Each drive of a pool robot has a motor in a sealed box and a drive shaft in a separate frame. Join the two shafts, which may lie up to 0.2 mm out of line. Nobody can reach the joint once the frame is on: it has to slip together as the frame is pushed in.

Along the axis, from the box's seal housing: the motor shaft is 8 mm across, with a flat 3 mm from its axis, which runs from 0.7 mm to the shaft's end at 10.2 mm. The housing's mouth round it is 16.6 mm wide. The drive shaft is 9.85 mm across, with a flat 4.2 mm from its axis, and starts at 11.2 mm. Its other end carries a pinion outside the frame, which can be turned by hand. A clip on the drive shaft sits at 21 mm. Round the shafts there is room for 18 mm.

Torque is 0.6 N·m, 0.8 at the peak, at 150 rpm both ways. It runs in chlorinated water. We need 40,000 a year.

A loose sleeve does the job: 20 mm long, it is held between the end of the motor shaft's flat and the clip, which lie 20.3 mm apart, and needs no fastener. The housing can't stop it, as its mouth is wider than the sleeve's end. Each half has a flatted bore for its own shaft, with 0.1 mm of play all round in the middle and 0.2 near the mouth. The sleeve can tilt a little, and so takes up the offset. Each mouth opens to 0.5 mm of play, to lead the shaft in blind. The flats must line up too: turn the drive shaft by its pinion while the frame is pushed in, until it slips home.

Acetal slides on steel and hardly swells in water. Chlorine is its weak spot: it slowly makes the surface brittle, so look at the sleeve for cracks whenever the frame is off. The flat of the drive shaft is the worst place. At 0.8 N·m its edge presses with 3 × 800/(2.57² × 9) = 40 N/mm² if half the flat bears along its whole length, which is below acetal's yield of about 65. A new sleeve doesn't bear like that: with its play and draft it touches only at the flat's edge, mostly near the shaft's end. There the acetal yields and beds in until about 800/(2.57 × 65) = 5 mm² carry the load, of the 23 mm² in half the flat. So the sleeve holds, but gains a little play.

It is moulded with two cores that meet in the middle, where the bores change size. Outside it is 13.6 mm across at the motor's end and 16 at the other, so the wall follows the larger shaft.

The model, in CadQuery:

```python
"""Coupling. z runs from the sleeve's motor end, which lies 0.7 from the seal housing, toward the drive shaft."""

import math
import cadquery as cq

DRAFT, FINE = 1, 0.6  # walls, holes
AXLE_D = 9.85
AXLE_FLAT = 4.2
COUPLING_L = 20
COUPLING_D = (13.6, 15.6)
MOTOR_SHAFT = 8
MOTOR_FLAT = 3


def lean(height, angle=DRAFT):
    return abs(height) * math.tan(math.radians(angle))


def flatted(d, flat, z):
    """A shaft's section with one flat, which looks toward +x."""
    half = math.sqrt((d / 2) ** 2 - flat**2)
    return (
        cq.Workplane("XY", origin=(0, 0, z))
        .moveTo(flat, -half)
        .lineTo(flat, half)
        .threePointArc((-d / 2, 0), (flat, -half))
        .close()
        .val()
    )


middle, (small, large) = COUPLING_L / 2, COUPLING_D
step = middle - 2
coupling = (
    cq.Workplane("XZ")
    .polyline(
        [
            (0, 0),
            (small / 2, 0),
            (small / 2 + lean(step), step),
            (large / 2, step),
            (large / 2 + lean(COUPLING_L - step), COUPLING_L),
            (0, COUPLING_L),
        ]
    )
    .close()
    .revolve(360, (0, 0, 0), (0, 1, 0))
)
for d, flat, mouth in ((MOTOR_SHAFT, MOTOR_FLAT, 0), (AXLE_D, AXLE_FLAT, COUPLING_L)):
    rings = ((mouth, 0.5), (mouth + (middle - mouth) / 25, 0.1 + lean(middle, FINE)), (middle, 0.1))
    bore = cq.Solid.makeLoft([flatted(d + 2 * g, flat + g, z) for z, g in rings], True)
    coupling = coupling.cut(cq.Workplane(obj=bore))

result = coupling
```
